The rubber belts of an underwater crawler run on wheels of 160 mm diameter, and each wheel has two of these parts, one on either side of a 30 mm centre disc, so 160 are needed a year. From the face that meets the disc, a hub of 44.9 mm diameter passes through, four M6 screws on a 70 mm circle clamp the part, and a clamping flange of 88 mm diameter sits 10 mm out, or on one part in four only a 12 mm washer under each screw head; on some wheels a fixed nose of 70 mm diameter reaches in to 23 mm from that face, and nothing may extend beyond 72 mm. The belt reaches 75 mm out from the same face, one part may carry 400 N if the machine tips over an edge, and sandy water must not collect inside. The disc has eight 22 mm holes on a 94 mm circle, 22.5° to either side of each screw.

The nose and the flange need room inside, so this is a cup: a 10 mm web against the disc and a 6 mm rim, 160 mm outside and 65 mm long. That carries most of the belt's half width and stays 7 mm inside the limit.

Acetal does not corrode and hardly swells. At 160 a year a mould is hard to repay, so it is turned from rod, open end first, and drilled in a jig. Treated as a free ring, the rim would see 0.318 · 400 · 77 / (55 · 6² / 6) = 30 MPa, about half the yield; the web makes the real figure lower. A 3 mm chamfer fills the corner between web and rim.

Eight 22 mm holes on a 112 mm circle let silt wash out. They overlap the disc's holes by 13 mm, and clear both the flange and the rim.

CAD program (CadQuery, mm):

```python
"""Drum."""

import cadquery as cq

CLEAR = {3: 3.4, 4: 4.5, 5: 5.5, 6: 6.6, 8: 9, 10: 11, 12: 13}
LEAD_IN = 0.5
WHEEL_D = 160
DRUM_L = 65
DRUM_WALL = 6
DRUM_WEB = 10
WHEEL_VENTS = 8
WHEEL_VENT_D = 22
DRUM_VENT_PCD = 112
HUB_D = 45
HUB_PCD = 70

inside = WHEEL_D - 2 * DRUM_WALL
drum = (
    cq.Workplane("XZ")
    .polyline([
        (HUB_D / 2, LEAD_IN),
        (HUB_D / 2 + LEAD_IN, 0),
        (WHEEL_D / 2 - 2, 0),
        (WHEEL_D / 2, 2),
        (WHEEL_D / 2, DRUM_L - 2),
        (WHEEL_D / 2 - 2, DRUM_L),
        (inside / 2 + 1, DRUM_L),
        (inside / 2, DRUM_L - 1),
        (inside / 2, DRUM_WEB + 3),
        (inside / 2 - 3, DRUM_WEB),
        (HUB_D / 2 + LEAD_IN, DRUM_WEB),
        (HUB_D / 2, DRUM_WEB - LEAD_IN),
    ])
    .close()
    .revolve(360, (0, 0, 0), (0, 1, 0))
)

drum = (
    drum.copyWorkplane(cq.Workplane("XY", origin=(0, 0, DRUM_WEB)))
    .polarArray(HUB_PCD / 2, 45, 360, 4)
    .hole(CLEAR[6])
)
drum = (
    drum.copyWorkplane(cq.Workplane("XY", origin=(0, 0, DRUM_WEB)))
    .polarArray(DRUM_VENT_PCD / 2, 180 / WHEEL_VENTS, 360, WHEEL_VENTS)
    .hole(WHEEL_VENT_D)
)

result = drum
```
